Please design the rotating core of the exciter. Its three-phase winding feeds the alternator's main field through diodes, with an estimated 3 kW.

The core sits on a shaft seat ground to 70.09 mm, against a shoulder of 78 mm. Round it stands a ten-pole field ring with a bore of 222 mm. The ring is 35 mm long, measured from the plane of that shoulder. The running gap should be about 1 mm.

The winding needs one slot for each pole and phase. Every slot holds 40 wires of 1.6 mm, laid in from outside through its mouth, and the wires must be insulated from the core. At 1,500 rpm the flux alternates at 125 Hz. The torque is 3,000 / 157 = 19 N m. We build 300 sets a year with one core each.

Flux that alternates at 125 Hz would heat a solid core, so this one is stacked from 0.5 mm electrical steel. To match the field ring it is 35 mm long, which is 70 sheets. That makes 21,000 a year, enough for a stamping die, which also interlocks them.

Ten poles and three phases give 30 slots. The outside is 220 mm, for a gap of 1 mm. Each slot is 21 x 9 mm; a fused epoxy coat of 0.15 mm leaves 20.7 x 8.7 = 180 mm2. On a square grid 40 wires take 102 mm2, and the rest allows for enamel and loose laying. The mouth is 2.5 mm wide, or 2.2 mm when coated, so the wires go in one by one.

The bore is ground to 70 mm and shrunk on with 0.09 mm. At a friction of 0.1, 19 N m needs only 0.7 MPa of grip, so there is no key.

The model, in build123d:

```python
"""Exciter core."""

from functools import cache
from build123d import *

EXCITER_L = 35
EXCITER_BORE = 222
EXCITER_GAP = 1
EXCITER_SLOTS = 30
ARMATURE_SLOT = (21, 9)
EXCITER_SEAT = 70
ADD = Mode.ADD
CUT = Mode.SUBTRACT
X = Vector(1, 0, 0)


def outline(corners):
    """A polygon; a third number rounds that corner."""
    with BuildSketch() as sketch:
        Polygon(*[c[:2] for c in corners], align=None)
        for u, v, r in (c for c in corners if len(c) > 2):
            fillet(sketch.vertices().sort_by_distance((u, v, 0))[0], r)
    return sketch.sketch


def disc(d, bore=0, at=(0, 0)):
    with BuildSketch() as sketch, Locations(at):
        Circle(d / 2)
        if bore:
            Circle(bore / 2, mode=CUT)
    return sketch.sketch


def panes(w, h, r=0, at=((0, 0),)):
    """Rectangles, with corners of radius r, about the points at."""
    with BuildSketch() as one:
        RectangleRounded(w, h, r) if r else Rectangle(w, h)
    return Sketch([Pos(*p) * one.sketch.face() for p in at])


def shaped(section):
    return outline(section) if isinstance(section, list) else section


def along_x(section, x0, x1, mode=ADD):
    """Extrudes a section drawn in (y, z)."""
    extrude(Plane.YZ.offset(x0) * shaped(section), x1 - x0, dir=X, mode=mode)


def around(section, count, start=0):
    """Copies of a section, evenly about its origin."""
    return Sketch([Rot(0, 0, start + 360 * k / count) * shaped(section).face() for k in range(count)])


def armature_slot(coat=0):
    deep, wide = ARMATURE_SLOT
    return panes(deep - 2 * coat, wide - 2 * coat, at=[(EXCITER_BORE / 2 - EXCITER_GAP - 2 - deep / 2, 0)])


@cache
def make_exciter_core():
    """Its slots and end faces are insulated by fused epoxy."""
    rim = EXCITER_BORE / 2 - EXCITER_GAP
    with BuildPart() as part:
        along_x(disc(2 * rim, EXCITER_SEAT), 0, EXCITER_L)
        along_x(around(armature_slot(), EXCITER_SLOTS), 0, EXCITER_L, CUT)
        along_x(around(panes(6, 2.5, at=[(rim - 1, 0)]), EXCITER_SLOTS), 0, EXCITER_L, CUT)
    return part.part


result = make_exciter_core()
```
